A pallet track has two belt lanes, driven by one cross shaft. At the end of each lane a bracket carries that shaft at the belt wheel. Take the middle of the lane's end face as datum.

1. The lane is 25 mm wide and 50 mm high, with M5 threads 12.5 mm above and below the middle.
2. The 8 mm shaft lies 40 mm out, at mid-height.
3. The wheel is 52 mm in diameter and 21.4 mm wide, centred on the lane. A hub adds 10 mm on the side of the other lane.
4. The belt runs off the wheel's top and bottom, back along the lane.
5. The bushes are flanged, 12 mm outside, with 6 mm bodies and 16 x 2 mm flanges.
6. The belt pulls the wheel toward the lane with 200 N.

Make 120 a year.

With a bush on each side, the shaft isn't bent by an overhung wheel. That makes the bracket a fork, milled from 6061 plate, 65 mm long and 48 mm wide.

Its gap runs from 13 mm on one side to 23 mm on the hub side, 36 mm in all. Two flanges take 4 mm, which leaves 32 mm for the 31.4 mm wheel and hub.

The cheeks are 6 mm thick, the length of a bush body, and both 12 mm bores are reamed in line. The fork is 46 mm high, so the belt clears it by 3 mm above and below.

The base is 8 mm thick, with two 5.5 mm holes for screws into the lane. The wheel clears it by 6 mm. Inside corners of 6.5 mm radius suit a 12 mm cutter.

The model, in CadQuery:

```python
"""Drive end."""

import cadquery as cq

CLEARANCE = {3: 3.4, 4: 4.5, 5: 5.5, 6: 6.6, 8: 9}
P25_SIZE = 25
TRACK_HUB_L = 10
FORK_L = 65
FORK_H = 46
FORK_BASE = 8
FORK_AXLE = 40
FORK_R = 6.5
BUSH_D = 12
BUSH_L = 8
BUSH_FLANGE_T = 2
DRIVE_GAP = (-13, 13 + TRACK_HUB_L)  # between the cheeks of a drive end

bore = BUSH_D
gap = DRIVE_GAP
cheek = BUSH_L - BUSH_FLANGE_T

low, high = gap[0] - cheek, gap[1] + cheek
fork = (
    cq.Workplane("XY", origin=(0, 0, -FORK_H / 2))
    .polyline([
        (0, low), (FORK_L, low), (FORK_L, gap[0]), (FORK_BASE, gap[0]),
        (FORK_BASE, gap[1]), (FORK_L, gap[1]), (FORK_L, high), (0, high),
    ])
    .close()
    .extrude(FORK_H)
    .edges("|Z")
    .edges(">>X[1]")
    .fillet(FORK_R)
)

# A hole that fits, H7: reamed, or bored if it is large.
axle = cq.Workplane("XZ", origin=(FORK_AXLE, high, 0)).circle(bore / 2).extrude(high - low)

screws = (
    cq.Workplane("YZ")
    .rarray(1, P25_SIZE, 1, 2)
    .circle(CLEARANCE[5] / 2)
    .extrude(FORK_BASE + 1)
)

result = fork.cut(axle).cut(screws)
```
